Each of an aircraft's four wing panels has a window in its flat underside, through which a servo is fitted, and this lid closes it flush with a 0.75 mm skin. Measured from the servo's axis, the window reaches 31.5 mm either way along the span, 9 mm forward and 21 mm aft, with 3 mm corners. A servo arm 2 mm thick swings through the lid's plane on the axis and sweeps about 6.1 mm fore and aft; 2.2 mm tapping screws stand 27 mm either side, 9 mm aft. The lid sees rain and air at 20 m/s and comes off for service. The yearly need is 80.

A flush, flat lid with hardly any load can be the same sheet as the skin round it. I cut it on the laser from 0.75 mm ABS, which then expands with the skin and takes the same paint.

It measures 62.4 × 29.4 mm, which leaves 0.3 mm all round in the window for paint and growth.

The slot for the arm is 4 × 14.4 mm. That is 1 mm clear on each side of the 2 mm arm, and about 1 mm beyond its sweep at both ends, so the hole in the underside stays small.

The two 2.4 mm screw holes lie near the ends, where the mount behind is solid. They are symmetrical about the arm, and so is the outline, so one lid fits port and starboard panels alike.

The part in FreeCAD (millimetres):

```python
"""Servo cover."""

import FreeCAD as App
import Part
from FreeCAD import Vector

SKIN = 0.75
LEVER_T = 2
WINDOW_L = 63
WINDOW_Y = (-9, 21)
WINDOW_CORNER = 3
LID_SCREW = (27, 9)
CLEAR = {2: 2.4, 2.5: 2.9, 3: 3.4, 4: 4.5}

SIDES = (1, -1)


def rounded_plate(length, width, radius, y=0):
    plate = Part.makeBox(length, width, SKIN, Vector(-length / 2, y - width / 2, 0))
    corners = [e for e in plate.Edges if e.BoundBox.ZLength > SKIN / 2]
    return plate.makeFillet(radius, corners)


def skin_window(play=0):
    return rounded_plate(WINDOW_L - 2 * play, WINDOW_Y[1] - WINDOW_Y[0] - 2 * play, WINDOW_CORNER, sum(WINDOW_Y) / 2)


cover = skin_window(0.3)
cover = cover.cut(rounded_plate(LEVER_T + 2, 14.4, 1))
for end in SIDES:
    cover = cover.cut(Part.makeCylinder(CLEAR[2] / 2, SKIN, Vector(end * LID_SCREW[0], LID_SCREW[1], 0)))

result = cover
Part.show(result)
```
